Gears in a small servo turn on fixed steel pins, whose ends are held in glass-filled plastic. A bush is needed at three pin ends, 60,000 a year.

1. The pin is hardened, 2 mm in diameter, tolerance 0/−0.002 mm. It is pushed in by hand tool, must not rattle, and enters at least 1.6 mm.
2. The plastic holes are 3.96 mm across. Two are blind, 1.75 mm deep; one goes through a 2 mm plate.
3. At stall a pin presses sideways on one bush with up to 180 N.
4. A gear with a steel pinion turns against the bush's end. With the gear pushed away, 0.45 mm lie between it and the plastic face, of which 0.15 mm must remain as play. The gear may not rub on the plastic.
5. Grease is present.

Directly in the plastic, the pin would press with 180 / (2 × 1.6) = 56 MPa. A bush 4 mm across bears on the 1.3 mm behind its lead chamfer and brings this down to 180 / (4 × 1.3) = 35 MPa, and its 0.04 mm of interference holds it in the hole.

Brass C360 turns quickly off the bar, which counts at 60,000 a year, and is a good partner for greased steel.

The body is 1.6 mm long, so it never touches the bottom of the blind holes. A flange 4.8 mm across and 0.3 mm thick stops it at the plastic face, takes the gear's end and leaves the 0.15 mm of play. The bore is 2 mm, 0/+0.005 mm, for a push fit without rattle. Chamfers of 0.2 mm at the bore lead the pin in from either end, and one of 0.3 mm leads the bush into its hole.

The model, in build123d:

```python
"""Pin bush."""

from build123d import *

PIN_D = 2
BUSH_D, BUSH_L, BUSH_BORE, BUSH_FLANGE_D, BUSH_FLANGE_T = 4, 1.6, PIN_D, 4.8, 0.3  # knurled under the flange, though drawn smooth; the pins are a push fit


def turned(points):
    """The half section of a round piece, from (radius, z) corners."""
    with BuildSketch(Plane.XZ) as section:
        Polygon(*points, align=None)
    return section.sketch


def bush_section():
    """From the end that goes in to the flange."""
    hole, r, flange, length = BUSH_BORE / 2, BUSH_D / 2, BUSH_FLANGE_D / 2, BUSH_L + BUSH_FLANGE_T
    return [(hole, 0.2), (hole + 0.2, 0), (r - 0.3, 0), (r, 0.3), (r, BUSH_L), (flange, BUSH_L), (flange, length - 0.1), (flange - 0.1, length), (hole + 0.2, length), (hole, length - 0.2)]


with BuildPart() as bush:
    revolve(turned(bush_section()), Axis.Z)

result = bush.part
```
